A camera looks straight up through this window at a mirror, and the mirror's post stands on the window's middle. Build rate: 3 a year.

Heights are from the seat in the lens hood. The seat is 45.4 mm across; below it is a 39 mm bore with at least 12 mm of free depth. An O-ring, 39 x 1.5 mm, lies in a groove in the seat, 42.8 mm across and 1.15 mm deep. A threaded ring with a 41 mm bore clamps the window from above. The ring's underside lies at 6 mm and its top at 11 mm, level with the hood's rim. No water may collect on top.

The post has a shank 5.9 mm across and 20.5 mm long, under a 7.5 mm collar. A sideways push of 40 N acts on it 66 mm above the hood's rim. The view must stay clear in sun, dust and rain.

The window has to be clear and also hold a post against 40 × 66 = 2.6 N m. A thin pane can't do that, so I make it a stepped plug of acrylic, 21 mm long in all.

A 45 mm flange, 6 mm thick, lies between O-ring and clamping ring. Above it a 40.6 mm step fills the ring and ends flush at 11 mm, so no water stays. Below it a 38.6 mm plug reaches 10 mm down through the hood's bore and deepens the post's seat.

The 6 mm hole runs right through and leaves 0.05 mm round the shank for a flexible bond. Over 20.5 mm the push presses the acrylic with 6 × 2640/(5.9 × 20.5²) + 4 × 40/(5.9 × 20.5) = 7.7 MPa, which is low for acrylic.

At this number it is turned from cast rod, reamed and polished.

The part in CadQuery (millimetres):

```python
"""Window."""

import cadquery as cq

HOOD_H = 29
MAST_BORE = 39
WINDOW_D, WINDOW_T, WINDOW_Z, WINDOW_HOLE, WINDOW_PLUG, RING_BORE = 45, 6, 18, 6, 10, 41
WINDOW_TOP = HOOD_H - WINDOW_Z

plug = (
    cq.Workplane("XY")
    .circle((MAST_BORE - 0.4) / 2)
    .extrude(-WINDOW_PLUG)
    .faces("<Z")
    .edges()
    .chamfer(0.5)
)

flange = (
    cq.Workplane("XY")
    .circle(WINDOW_D / 2)
    .extrude(WINDOW_T)
    .edges("%CIRCLE")
    .chamfer(0.3)
)

spigot = cq.Workplane("XY").circle((RING_BORE - 0.4) / 2).extrude(WINDOW_TOP)

result = (
    plug.union(flange)
    .union(spigot)
    .faces(">Z")
    .workplane(origin=(0, 0, 0))
    .hole(WINDOW_HOLE)
    .faces(">Z")
    .edges()
    .chamfer(0.3)
)
```
